One housing design is to hold the ball bearing at either end of a granulator's rotor. Distances count outward from the outer face of the chamber's end plate.

- End plate: 22 mm thick, bore 100 mm H7, four M8 threads on a 120 mm circle.
- Bearing 6208, 80 × 18 mm: starts at −2 mm at the free end, where it locates the rotor, and at −1 mm at the drive end, where it must float.
- Shaft seal 50 × 72 × 8 mm, from −12 to −4 mm, against plastic dust.
- Free end: a flat cap, 124 mm across, retains the bearing at +16 mm. Its four M6 screws stand on a 110 mm circle, 45° from the M8 threads.
- Drive end: a cabinet wall begins at +20 mm. The housing must come out through its 152 mm hole.
- Radial load at stall: up to 10 kN.
- Quantity: 600 a year.

All the seats are round and share one axis, so the housing is turned from a slug of C45, then drilled and tapped.

A 99.97 mm spigot fills the end plate's bore over its full 22 mm. Outside it, a flange 140 mm across and 16 mm thick surrounds most of the bearing, and passes the cabinet's hole with 6 mm to spare all round. At the drive end the floating bearing keeps about 16.5 mm of its seat, so 10 kN gives 10,000 / (80 × 16.5) = 7.6 MPa.

The bore steps down from 80 to 72 mm for the seal. This step is the bearing's shoulder, and a 1 mm chamfer on it leads the seal in. Next to the chamber the bore narrows to 51 mm, which leaves dust only a 0.5 mm gap round the shaft.

The M8 heads, 8 mm high, lie in 9 mm counterbores, so the cap seats flat over them. Four M6 threads take the cap's screws.

CAD program (build123d, mm):

```python
"""Bearing housing. z = 0 is the face that seats on the end plate."""

from math import cos, radians, sin
from build123d import *

SEAL_D = 50
SLIP_FIT = 0.03
BEARING_OD = 80
BEARING_W = 18
BEARING_X = 155
SEAL_OD = 72
SEAL_X = 145
HOUSING_SPIGOT, HOUSING_D, HOUSING_PCD = 100, 140, 120
HOUSING_X = BEARING_X + BEARING_W
HOUSING_SINK = 9
CAP_PCD = 110
CHAMBER_L = 270
END_T = 22
END_X = CHAMBER_L / 2 + END_T
CLEAR = {3: 3.4, 4: 4.5, 5: 5.5, 6: 6.6, 8: 9, 10: 11, 12: 13.5}
CAP_HEAD = {4: (7, 3), 5: (8.5, 4), 6: (10, 5), 8: (13, 6), 10: (16, 8)}  # head, key
UP, DOWN = (Align.CENTER, Align.CENTER, Align.MIN), (Align.CENTER, Align.CENTER, Align.MAX)
CUT = Mode.SUBTRACT
Z = Vector(0, 0, 1)


def polar(radius, angle):
    return radius * cos(radians(angle)), radius * sin(radians(angle))


def bolt_circle(diameter, start=45):
    return [polar(diameter / 2, start + 90 * k) for k in range(4)]


def spot(point, way):
    """The place of a hole or fastener: way points out of the face."""
    return Plane(point, z_dir=way).location


def on_z(points, z=0, side=1):
    return [spot((x, y, z), Z * side) for x, y in points]


def drill(places, d, depth):
    with Locations(*places):
        Cylinder(d / 2, depth, align=DOWN, mode=CUT)


def counterbore(places, d, sink, depth):
    drill(places, CLEAR[d], depth)
    drill(places, CAP_HEAD[d][0] + 1, sink)


def disc(d, z0, z1, mode=Mode.ADD):
    with Locations((0, 0, min(z0, z1))):
        Cylinder(d / 2, abs(z1 - z0), align=UP, mode=mode)


def end_rims(builder, z):
    """The round edges at one height of a turned piece, smallest first."""
    return builder.edges().filter_by(GeomType.CIRCLE).filter_by_position(Axis.Z, z - 0.01, z + 0.01).sort_by(SortBy.RADIUS)


face = HOUSING_X - END_X
with BuildPart() as housing:
    disc(HOUSING_SPIGOT - SLIP_FIT, -END_T, 0)
    disc(HOUSING_D, 0, face)
    disc(SEAL_D + 1, -END_T, face, CUT)
    disc(SEAL_OD, SEAL_X - END_X, face, CUT)
    disc(BEARING_OD, BEARING_X - END_X, face, CUT)  # seat for 6208
    chamfer([*end_rims(housing, face), end_rims(housing, -END_T)[-1]], 0.5)
    chamfer(end_rims(housing, BEARING_X - END_X)[0], 1)  # leads the seal in
    counterbore(on_z(bolt_circle(HOUSING_PCD), face), 8, HOUSING_SINK, face)
    drill(on_z(bolt_circle(CAP_PCD, 0), face), 6, face)

result = housing.part
```
